Half the weight of a furnace chamber and its door, an estimated 55 kg in all, must pass from the chamber's front wall into a post that comes up through the 2 mm floor, which is too thin to carry it. The post's 25 mm shoulder is level with the floor's upper face, with a 12 mm spigot 8 mm long above it, and its axis is 92 mm behind the wall's inner face. The heated lining hangs 34 mm above the floor and ends 4 mm short of the post's axis, on the side away from the wall; a bracket on the wall, 38 to 68 mm up, reaches 9 mm past that axis toward the control column; 60 are needed a year, in warm dry air.

The post pushes up with 55 x 9.81 / 2 = 270 N, 92 mm from the wall, so the wall end has to resist 270 N x 92 mm = 25 N·m. An angle does this: a flat foot on the post and an upright web that runs to the wall. It is laser-cut from 3 mm S235, folded once, welded to floor and wall and powder coated with the shell.

The foot is 38 x 110 mm and sits on the post's shoulder. Its 14 mm hole leaves 1 mm round the spigot, so the chamber can be lowered onto the posts without forcing.

The web is only 28 mm high at the post, where it has to pass under the lining. From there it rises at 45° to 110 mm at the wall, as the bending moment grows. It stands 18 mm to the column side of the post's axis, which clears the bracket by 9 mm.

The part in FreeCAD (millimetres):

```python
"""Front post bearer. Leads the chamber's weight from its wall into a long post, past the thin floor. Origin on the post's shoulder"""

import math

import FreeCAD as App
import Part
from FreeCAD import Vector

DEPTH = 480
HALF = DEPTH / 2
SHEET = 2
LONG_POSTS = [(-49, -146), (-49, 146)]
SPIGOT_D = 12
BRACKET_T = 3
BEARER_X, BEARER_TOE, BEARER_WEB = (-17, 21), 18, (28, 110)  # the foot about its post; the web's height at post and wall

(x0, x1), (low, high), reach = BEARER_X, BEARER_WEB, HALF - SHEET - LONG_POSTS[1][1]
t = r = BRACKET_T  # the sheet and its inside bend radius
bend_x, bend_z = x1 - t - r, t + r  # the bend's axis


def at(x, z):
    return Vector(x, -BEARER_TOE, z)


def on_bend(radius):
    """Middle of the bend's arc of this radius."""
    d = radius * math.sqrt(0.5)
    return at(bend_x + d, bend_z - d)


section = Part.Wire([
    Part.LineSegment(at(x0, 0), at(bend_x, 0)).toShape(),
    Part.Arc(at(bend_x, 0), on_bend(r + t), at(x1, bend_z)).toShape(),
    Part.LineSegment(at(x1, bend_z), at(x1, high)).toShape(),
    Part.LineSegment(at(x1, high), at(x1 - t, high)).toShape(),
    Part.LineSegment(at(x1 - t, high), at(x1 - t, bend_z)).toShape(),
    Part.Arc(at(x1 - t, bend_z), on_bend(r), at(bend_x, t)).toShape(),
    Part.LineSegment(at(bend_x, t), at(x0, t)).toShape(),
    Part.LineSegment(at(x0, t), at(x0, 0)).toShape(),
])
bearer = Part.Face(section).extrude(Vector(0, BEARER_TOE + reach, 0))

slope = Part.makePolygon([
    Vector(0, -BEARER_TOE, low),
    Vector(0, 0, low),
    Vector(0, reach - 10, high),
    Vector(0, -BEARER_TOE, high),
    Vector(0, -BEARER_TOE, low),
])
bearer = bearer.cut(Part.Face(slope).extrude(Vector(x1, 0, 0)))
bearer = bearer.cut(Part.makeCylinder((SPIGOT_D + 2) / 2, BRACKET_T))

result = bearer.removeSplitter()
Part.show(result)
```
